- Body of a driven joint in a robot arm. Datum: the joint axis Z and the side axis X cross at 90°; Z points to the lid.
- Gear unit and end plate: Ø110, seated at Z −18, held by twelve M4 screws on Ø102 that reach 7 mm in. A slide ring, Ø111 and 2 deep, sits at the mouth, Z −63.
- Motor stator: Ø85, Z −9 to 9, bonded. Its leads leave toward +X.
- Next arm piece: meets this one at X 68.9, with a spigot Ø64 × 4. The clamp needs a flange Ø92, 2.5 thick at its rim, with a 15° back. Dowel Ø5, 38 from X toward the gear.
- Electronics: four M3 studs at Z 13, radius 48.5, at 45° to X.
- Brake pin: Ø5, radius 47, at 90°, sinking 15 below Z 13 onto a 7 mm spring.
- Lid: Ø116, on a plane tilted 21.5° that cuts Z at 35.5 and rises toward +X. Its seal covers radius 54.2 to 57.2.
- Torque 150 Nm, 250 when the brake slips. Splashes. 12,000 a year.

The housing has to keep gear and motor on one axis, and leave room for wires into the side branch. At 12,000 a year a metal die pays, so it is gravity die cast in A356 and treated to T6. A sand core forms the pockets round the stator and the room in the branch, which is wider than its neck, so no straight core could leave it.

The barrel's wall is 4 mm under the lid, which gives the 3 mm seal a full seat. The gear bears on a ledge 14 mm thick, deep enough for M4 threads of 8 mm. Above it a 4 mm sleeve holds the stator, with 9 mm ribs under the studs and an 11 mm rib under the brake pin. They tie it to the barrel, but for the two ribs toward the branch: the barrel's wall is open there, and they stand on the ledge alone. A 10 mm channel in the sleeve lets the motor's leads out.

Gear seat and stator bore are cut in one clamping, so they share an axis. The stator stops against the cast bore, Ø82. The pin's hole goes on as a 4.8 mm pocket for its spring.

The model, in FreeCAD:

```python
"""Large housing."""

import math
import FreeCAD as App
import Part
from FreeCAD import Vector

SHOULDER_OFFSET = 137.8
LEAD_IN = 0.5
EDGE = 0.3
DOWEL_GRIP = 0.02  # off the diameter of the hole that a dowel is pressed into
DRILL_POINT = 140
REAM_STOCK = 0.2
CAST_FILLET = 2
PITCH = {3: 0.5, 4: 0.7}
CLAMP_GAP = 5.9  # from the mating plane to either shoulder
FLANGE_TIP = 2.5
FLANGE_DEPTH = 3
FLANGE_SLOPE = 15
SOCKET_DEPTH = 5.4
DOWEL_D = 5
DOWEL_DEPTH = 5

# The clamped connection. The mating plane is z = 0.
tip_r, spigot_r, dowel_r = 46, 32, 38
neck_r = tip_r - FLANGE_DEPTH

PAD_D, PAD_H = 7, 1.5
POST_THREAD = 6.5
PIN_D = 5
PIN_COLLAR_D = 10
PIN_LIFT = 0.5
PIN_TAIL = 15.5
PIN_BOSS_D, PIN_HOLE_DEPTH = 10, 16
SPRING_FITTED = 7
SPRING_POCKET_D, SPRING_POCKET = PIN_D - REAM_STOCK, PIN_TAIL - PIN_LIFT + SPRING_FITTED
LEAD_CHANNEL = 10  # width of the channel for the motor's leads

# z runs from the output to the lid, the side branch along +x, and the two axes cross at the origin.
r, port_r, blend, wall, skirt = 58, 57, 4.5, 4, -63
port = SHOULDER_OFFSET / 2
rim, slant = 35.5, 21.5
post_r, posts = 48.5, (45, 135, 225, 315)
# Size 25 hat-type strain wave reducer
gear_r = 55
outer_ring, outer_ring_w, flex_rim = -46, 19, 3
screw, screws, gear_circle_r, gear_screw_l = 4, 12, 51, 35
# 85 mm frameless motor
plate_t, seat_t = 6, 14
stator_r, stack = 42.5, 18
sleeve_r, cast_bore_r, rib = 46.5, 41, 9
deck = 13
pin_r, pin_angle = 47, 90
# Cored room in the side branch
branch_r, neck_bore_r, end_wall, branch_rib = 53, 30.5, 10, 44

inner_r = r - wall
# From the output flange inward
flex = outer_ring + outer_ring_w
plate = flex + flex_rim
seat = plate + plate_t
floor = seat + seat_t

MOUTH_STEP, MOUTH_DEPTH = 0.5, 2  # seat of the large slide ring
ORIGIN = Vector(0, 0, 0)
X = Vector(1, 0, 0)
Y = Vector(0, 1, 0)
Z = Vector(0, 0, 1)


def corners(outline):
    """The points of an outline; a third number at a point is its chamfer."""
    points = []
    for before, here, after in zip(outline[-1:] + outline[:-1], outline, outline[1:] + outline[:1]):
        if len(here) == 2:
            points.append(here)
            continue
        for other in (before, after):
            share = here[2] / math.dist(here[:2], other[:2])
            points.append((here[0] + (other[0] - here[0]) * share, here[1] + (other[1] - here[1]) * share))
    return points


def turned(outline, rounded=()):
    """The solid of a turned outline of (radius, z), with a casting's fillet at some of its points."""
    points = [Vector(x, 0, z) for x, z in corners(outline)]
    solid = Part.Face(Part.makePolygon(points + points[:1])).revolve(ORIGIN, Z, 360)
    edges = [e for e in solid.Edges if isinstance(e.Curve, Part.Circle)
             and any(abs(e.Curve.Radius - x) < 1e-4 and abs(e.Curve.Center.z - z) < 1e-4 for x, z in rounded)]
    return solid.makeFillet(CAST_FILLET, edges) if edges else solid


def point_length(d):
    return d / 2 / math.tan(math.radians(DRILL_POINT / 2))


def blind_hole(d, depth, drill_d, drill_depth):
    """A hole along -z, and the drilled hole that goes on under it."""
    return turned([(0, 0), (d / 2, 0), (d / 2, -depth), (drill_d / 2, -depth), (drill_d / 2, -drill_depth),
                   (0, -drill_depth - point_length(drill_d))])


def tapped(size, depth):
    return blind_hole(size, depth, size - PITCH[size], depth + 2 * PITCH[size])


def reamed(d, depth):
    return blind_hole(d, depth, round(d) - REAM_STOCK, depth + 0.7)


def circle(radius, count, start=0):
    return [(radius * math.cos(a), radius * math.sin(a))
            for a in (math.radians(start + 360 * k / count) for k in range(count))]


def at_angles(radius, angles):
    return [circle(radius, 1, a)[0] for a in angles]


def port_frame(x):
    """The face of a side branch; z points out of it."""
    return App.Placement(Vector(x, 0, 0), App.Rotation(Y, 90))


def female_outline(bore_r, shoulder_r):
    """The neck and flange that stand on a casting's shoulder, with the socket for the next piece's spigot."""
    back = FLANGE_TIP + (tip_r - neck_r) * math.tan(math.radians(FLANGE_SLOPE))
    return [(bore_r, -SOCKET_DEPTH), (spigot_r, -SOCKET_DEPTH), (spigot_r, 0, LEAD_IN),
            (tip_r, 0, EDGE), (tip_r, -FLANGE_TIP), (neck_r, -back), (neck_r, -CLAMP_GAP),
            (shoulder_r, -CLAMP_GAP), (shoulder_r, -CLAMP_GAP - 1), (bore_r, -CLAMP_GAP - 1)]


def housing_skin():
    """Barrel, side branch and the blend between them, cut on the lid's plane."""
    barrel = Part.makeCylinder(r, 3 * r, Vector(0, 0, skirt)).rotated(ORIGIN, Z, 180)
    branch = Part.makeCylinder(port_r, port - CLAMP_GAP, ORIGIN, X).rotated(ORIGIN, X, -90)
    skin = barrel.fuse(branch).removeSplitter()
    skin = skin.makeFillet(blend, [e for e in skin.Edges if not isinstance(e.Curve, (Part.Line, Part.Circle))])
    above = Part.makeBox(6 * r, 6 * r, 3 * r, Vector(-3 * r, -3 * r, 0))
    above.Placement = App.Placement(Vector(0, 0, rim), App.Rotation(Y, -slant)) * above.Placement
    return skin.cut(above)


def housing_room():
    """What the sand core leaves free: the side branch, the pockets round the stator's sleeve and the room under the lid"""
    inside = port - end_wall
    branch = turned([(0, 0), (0, port + wall), (neck_bore_r, port + wall), (neck_bore_r, inside),
                     (branch_r, inside), (branch_r, 0)], [(branch_r, inside)])
    branch = branch.transformed(port_frame(0).toMatrix())
    barrel = turned([(0, floor), (inner_r, floor), (inner_r, floor + 2 * r), (0, floor + 2 * r)], [(inner_r, floor)])
    room = branch.fuse(barrel.rotated(ORIGIN, Z, 180)).removeSplitter()
    room = room.cut(Part.makeCylinder(r, r, Vector(0, 0, floor - r)).rotated(ORIGIN, Z, 180))
    room = room.cut(Part.makeBox(2 * (inside + 2), branch_rib, r, Vector(-inside - 2, -branch_rib / 2, floor - r)))

    # The stator's sleeve, with a rib under each post and under the brake pin; the two at the side branch end free in its room
    top = deck - PAD_H
    foot = turned([(0, floor - 1), (inner_r, floor - 1), (inner_r, floor), (sleeve_r, floor), (sleeve_r, top), (0, top)],
                  [(sleeve_r, floor)])
    room = room.cut(foot.rotated(ORIGIN, Z, 180))
    sleeve = Part.makeCylinder(sleeve_r, top - floor, Vector(0, 0, floor)).rotated(ORIGIN, Z, pin_angle)
    bars = [Part.makeBox(r - 1, width, top - floor, Vector(0, -width / 2, floor)).rotated(ORIGIN, Z, angle)
            for angle, width in [*((a, rib) for a in posts), (pin_angle, PIN_BOSS_D + 1)]]
    ribs = sleeve.fuse(bars).removeSplitter()
    ribs = ribs.makeFillet(CAST_FILLET, [e for e in ribs.Edges if e.BoundBox.ZLength > 1
                                         and abs(math.hypot(e.CenterOfMass.x, e.CenterOfMass.y) - sleeve_r) < 0.01])
    room = room.cut(ribs)

    channel = Part.makeBox(sleeve_r + 1, LEAD_CHANNEL, deck, Vector(0, -LEAD_CHANNEL / 2, stack / 2 - 1))
    room = room.fuse(channel).removeSplitter()
    pads = [Part.makeCylinder(PAD_D / 2, PAD_H, Vector(x, y, top)) for x, y in at_angles(post_r, posts)]
    pads += [Part.makeCylinder(PIN_COLLAR_D / 2, PAD_H, Vector(x, y, top)) for x, y in at_angles(pin_r, [pin_angle])]
    room = room.cut(pads)
    cast_bore = Part.makeCylinder(cast_bore_r, deck + wall - skirt + wall, Vector(0, 0, skirt - wall))
    return room.fuse(cast_bore).removeSplitter()


def housing_bore():
    """Gear seat and stator bore, cut in one clamping"""
    return turned([(0, skirt), (gear_r + MOUTH_STEP, skirt), (gear_r + MOUTH_STEP, skirt + MOUTH_DEPTH),
                   (gear_r, skirt + MOUTH_DEPTH), (gear_r, seat), (stator_r, seat, LEAD_IN),
                   (stator_r, stack / 2), (0, stack / 2)])


def make_housing():
    face = port_frame(port)
    housing = housing_skin().cut(housing_room()).cut(housing_bore())
    neck = turned(female_outline(neck_bore_r, tip_r)).transformed(face.toMatrix())
    housing = housing.fuse(neck).removeSplitter()

    dowel = reamed(DOWEL_D - DOWEL_GRIP, DOWEL_DEPTH).translated(Vector(dowel_r, 0, 0))
    holes = [dowel.transformed(face.toMatrix())]
    gear_thread = math.ceil(outer_ring + gear_screw_l - seat + 1)
    gear_hole = tapped(screw, gear_thread).rotated(ORIGIN, X, 180)
    holes += [gear_hole.translated(Vector(x, y, seat)) for x, y in circle(gear_circle_r, screws, 180 / screws)]
    post_hole = tapped(3, POST_THREAD)
    holes += [post_hole.translated(Vector(x, y, deck)) for x, y in at_angles(post_r, posts)]
    pin_hole = turned([(0, 0), (PIN_D / 2, 0), (PIN_D / 2, -PIN_HOLE_DEPTH), (SPRING_POCKET_D / 2, -PIN_HOLE_DEPTH),
                       (SPRING_POCKET_D / 2, -SPRING_POCKET), (0, -SPRING_POCKET)])
    holes += [pin_hole.translated(Vector(x, y, deck)) for x, y in at_angles(pin_r, [pin_angle])]
    return housing.cut(holes).removeSplitter()


result = make_housing()
Part.show(result)
```
